Two identical supports hold a stone saw's spindle under its slide, 120 a year. From the spindle's axis, the slide's milled seat lies 176 mm up and is 150 mm wide; two M16 bolts come down through it, 35 mm each side of the axis, with a 10 mm dowel between them. Below the axis nothing may reach further than 90 mm, or the blade loses depth.

Outward, each support takes bearings of 95 mm outside diameter: a pair 36 mm long at the blade, a single one at the pulley. Outside them a cap's spigot enters 21 mm at the blade and 21.8 mm at the pulley, held by four M8 screws on a 115 mm circle. At the blade the cap stands 0.8 mm off the support, and an O-ring of 2 mm cord, in a chamfer at the bore's mouth, shuts that gap. Inward, a tube with 101 mm ends enters 20 mm and joins both supports. In running, the more heavily loaded support takes about 2.7 kN. The two bores have to stay in line, in water and grit.

Alignment decides this part. A welded bracket would move, so each support is one piece of S235, flame-cut from thick plate, then milled and bored. The foot is finished first and the bearing seat bored from it, which gives both pieces the same height of 176 mm.

The seat is 95 mm wide and 57 mm deep, which at the blade is 36 mm for the bearing pair and 21 mm for the spigot. The tube's bore is 101.2 mm, 20 mm deep. Its 0.2 mm gap is for bonding compound, so the two can set in line on a mandrel without heat. An 11 mm shoulder remains between the bores, for a length of 88 mm.

The round body is 140 mm across and reaches 70 mm below the axis. A 104 mm neck leads to a foot 144 mm wide. Even 2.7 kN sideways bends that neck with under 3 MPa; it is there for stiffness. The M16 threads are 34 mm deep. The dowel's hole is drawn finished, 22 mm deep, but isn't made with them: it is drilled and reamed through the slide once the blade has been set true in the play of the bolts and these are tight.

The model, in FreeCAD:

```python
"""Pedestal. The bore runs along Z, the cap's face lies at z = 0, the foot toward +Y.
The seat is bored from the finished foot. Two are bonded to the tube while a ground mandrel runs through both seats and the feet lie on a surface plate."""

import math
import FreeCAD as App
import Part
from FreeCAD import Vector

X = Vector(1, 0, 0)
Y = Vector(0, 1, 0)
Z = Vector(0, 0, 1)
SIDES = (-1, 1)
PITCH = {4: 0.7, 5: 0.8, 6: 1, 8: 1.25, 10: 1.5, 12: 1.75, 16: 2, 18: 1, 20: 2.5}  # M18 is a fine thread, which this part doesn't use
SEAT = 1
DOWEL = 10
DOWEL_DEPTH = 22
BUFFER = 30
CARRIAGE_ZS = (1630, 2175)
Z_RANGE = (-565, 150)
SLIDE_T = 25
SOLE_TOP = CARRIAGE_ZS[0] - BUFFER - Z_RANGE[1]
SOLE_Z = SOLE_TOP - SLIDE_T
SPINDLE_Z = 1250
SPINDLE_BEARING = (60, 81, 95, 18)
PEDESTAL_L = 88
PEDESTAL_D = 140
PEDESTAL_FOOT = (144, 28)
PEDESTAL_BOLT_X = 35
BEARING_DEPTH = 57
THROAT = 88
CAP_PCD = 115
TUBE_SEAT, BOND_GAP = (101, 20), 0.2  # the tube's ground ends are bonded into the pedestals
CAP_CORD = 2


def corners(a, b):
    return [Vector(u * a / 2, v * b / 2, 0) for u in SIDES for v in SIDES]


def bolt_circle(pcd):
    return corners(pcd / math.sqrt(2), pcd / math.sqrt(2))


def holes(d, spots, way, depth):
    return [Part.makeCylinder(d / 2, depth, spot, way) for spot in spots]


def blind_threads(d, spots, way, depth):
    """Tapped to depth, drilled three pitches deeper."""
    core, drilled = d - PITCH[d], depth + 3 * PITCH[d]
    return holes(d, spots, way, depth) + blind_holes(core, spots, way, drilled)


def blind_holes(d, spots, way, depth):
    tips = [Part.makeCone(d / 2, 0, 0.3 * d, spot + way * depth, way) for spot in spots]
    return holes(d, spots, way, depth) + tips


def mirrored(half, top):
    """A symmetric outline from its right half and the line across its top."""
    return half + [top] + [edge.mirror(Vector(0, 0, 0), X) for edge in reversed(half)]


PEDESTAL_H, PEDESTAL_NECK = SOLE_Z + SEAT - SPINDLE_Z, 104
PEDESTAL_THREADS, PEDESTAL_DOWEL = [Vector(s * PEDESTAL_BOLT_X, PEDESTAL_H, -PEDESTAL_L / 2) for s in SIDES], Vector(0, PEDESTAL_H, -PEDESTAL_L / 2)
TUBE_LEAD = 1


def make_pedestal_blank(stock=0):
    """stock is what milling will take off the foot and the cap's face; at 0 the outline is the finished one."""
    (w, t), neck = PEDESTAL_FOOT, PEDESTAL_NECK / 2
    r, blend, inner, outer = PEDESTAL_D / 2, 25, 12, 5
    under, top = PEDESTAL_H - t, PEDESTAL_H + stock

    # the blend touches both the round body and the neck
    blend_x = neck + blend
    blend_y = math.sqrt((r + blend) ** 2 - blend_x ** 2)
    angle = math.atan2(blend_y, blend_x)
    x, y = r * math.cos(angle), r * math.sin(angle)

    half = [
        Part.makeCircle(blend, Vector(blend_x, blend_y, 0), Z, 180, 180 + math.degrees(angle)),
        Part.makeLine(Vector(neck, blend_y, 0), Vector(neck, under - inner, 0)),
        Part.makeCircle(inner, Vector(neck + inner, under - inner, 0), Z, 90, 180),
        Part.makeLine(Vector(neck + inner, under, 0), Vector(w / 2 - outer, under, 0)),
        Part.makeCircle(outer, Vector(w / 2 - outer, under + outer, 0), Z, 270, 360),
        Part.makeLine(Vector(w / 2, under + outer, 0), Vector(w / 2, top, 0)),
    ]
    across = Part.makeLine(Vector(w / 2, top, 0), Vector(-w / 2, top, 0))
    body = Part.Arc(Vector(-x, y, 0), Vector(0, -r, 0), Vector(x, y, 0)).toShape()
    face = Part.Face(Part.Wire(mirrored(half, across) + [body]))
    face.translate(Vector(0, 0, -PEDESTAL_L))
    return face.extrude(Z * (PEDESTAL_L + stock))


cap_face, tube_face = Vector(0, 0, 0), Vector(0, 0, -PEDESTAL_L)
bearing_r = SPINDLE_BEARING[2] / 2
seat_r = (TUBE_SEAT[0] + BOND_GAP) / 2

part = make_pedestal_blank()
for tools in (
    holes(THROAT, [cap_face], -Z, PEDESTAL_L),
    holes(SPINDLE_BEARING[2], [cap_face], -Z, BEARING_DEPTH),
    [Part.makeCone(bearing_r + CAP_CORD, bearing_r, CAP_CORD, cap_face, -Z)],
    holes(TUBE_SEAT[0] + BOND_GAP, [tube_face], Z, TUBE_SEAT[1]),
    [Part.makeCone(seat_r + TUBE_LEAD, seat_r, TUBE_LEAD, tube_face, Z)],
    blind_threads(8, bolt_circle(CAP_PCD), -Z, 24),
    blind_threads(16, PEDESTAL_THREADS, -Y, 34),
    blind_holes(DOWEL, [PEDESTAL_DOWEL], -Y, DOWEL_DEPTH),
):
    for tool in tools:
        part = part.cut(tool)

result = part.removeSplitter()
Part.show(result)
```
